One pin joins a grapple's cylinder to its jaw. The cylinder pushes with 196 kN at each full grip, for 100,000 grips.

From the middle of the joint, the jaw's two lugs lie at 61 to 76 mm on each side. Between them sits the cylinder's eye, 65 mm outside, with a bronze bush at each end reaching from 20 to 60. The bushes have 2 mm walls, and the eye needs at least 7 mm of steel outside them. The pin must not turn in the lugs, and must not squeeze them together. Beyond each lug 55 mm is free while the jaw swings; with the jaws shut, the pin's whole way out to either side is clear. The joint is greased but open to grit, and a workshop must get the pin out with hand tools. Quantity: 300 a year.

Bending decides the diameter. Each lug gives 98.2 kN, 28.5 mm from the middle of its bush, or 2.8 kN m. A 40 mm pin would see 450 MPa. The eye allows up to 47, and at 45 mm nominal, 44.85 actual, the stress is 2.8 kN m / 8,857 mm³ = 316 MPa. Quenched and tempered 42CrMo4, at about 650 MPa in this thickness, leaves room for fatigue.

The pin is turned, induction hardened, ground and hard chromed, so that grit wears the bronze first. The shank is 153 long, 1 mm more than the lugs' outer faces. Nuts on the M30 × 1.5 ends therefore seat on the pin's shoulders and leave the lugs free. Rounded reliefs, 3 wide, end the threads without a sharp corner.

A reamed 8 mm hole near one end takes a dowel that lies in a notch of the lug and stops the pin turning. It sits within the lug, outside the stretch that bends most.

The model, in CadQuery:

```python
"""Rod pin."""

import cadquery as cq

FLOAT = 1
LUG_T = 15
CYLINDER_EYE_L = 120
LUG_Y = CYLINDER_EYE_L / 2 + FLOAT
PIN_BORE, PIN_PLAY, NUT_PLAY = 40, 0.15, 0.5  # the 40 bore is for the grapple's pivot and link pins; the chrome takes 0.04 of the play
LEVER_BORE = 45  # for this pin, which takes the cylinder's whole push across its long eye
PIN_THREAD = 30
PIN_END = 20.5
PIN_RELIEF_D = 27.6
PIN_RELIEF_W = 3
ROD_SHANK = 2 * (LUG_Y + LUG_T + NUT_PLAY)
KEY_D = 8
KEY_IN = 5.5
KEY_DEPTH = {PIN_BORE: 11.5, LEVER_BORE: 12.5}
Z_AXIS = (0, 0, 0), (0, 1, 0)  # in the XZ workplane's own coordinates


def section(points):
    """The half section of a turned piece, from (diameter, z) points."""
    return cq.Workplane("XZ").polyline([(d / 2, z) for d, z in points]).close()


def pin_end(bore, shank):
    """One end of a pin, from the shank out: lead-in, shoulder and M30 x 1.5 thread."""
    d, z = bore - PIN_PLAY, shank / 2
    return [(d, z - 0.5), (d - 1, z), (PIN_THREAD, z), (PIN_THREAD, z + PIN_END - 1.2), (PIN_THREAD - 2.4, z + PIN_END), (0, z + PIN_END)]


def round_relief(at, bottom):
    length = 3 * PIN_RELIEF_W
    return cq.Workplane("XZ").moveTo((bottom + length) / 2, at).slot2D(length, PIN_RELIEF_W)


def key_hole(bore, z):
    """The reamed hole for a pin's dowel, ending in the drill's point."""
    depth = KEY_DEPTH[bore] + 1
    hole = section([(0, 0), (KEY_D, 0), (KEY_D, -depth), (0, -depth - 0.3 * KEY_D)]).revolve(360, *Z_AXIS)
    return hole.rotate((0, 0, 0), (1, 0, 0), 90).translate((0, -(bore - PIN_PLAY) / 2, z))


bore = LEVER_BORE
shank = ROD_SHANK

stud = section([(d, -z) for d, z in reversed(pin_end(bore, shank))] + pin_end(bore, shank)).revolve(360, *Z_AXIS)
for way in (-1, 1):
    stud = stud.cut(round_relief(way * (shank + PIN_RELIEF_W) / 2, PIN_RELIEF_D).revolve(360, *Z_AXIS))
stud = stud.cut(key_hole(bore, shank / 2 - KEY_IN))

result = stud
```
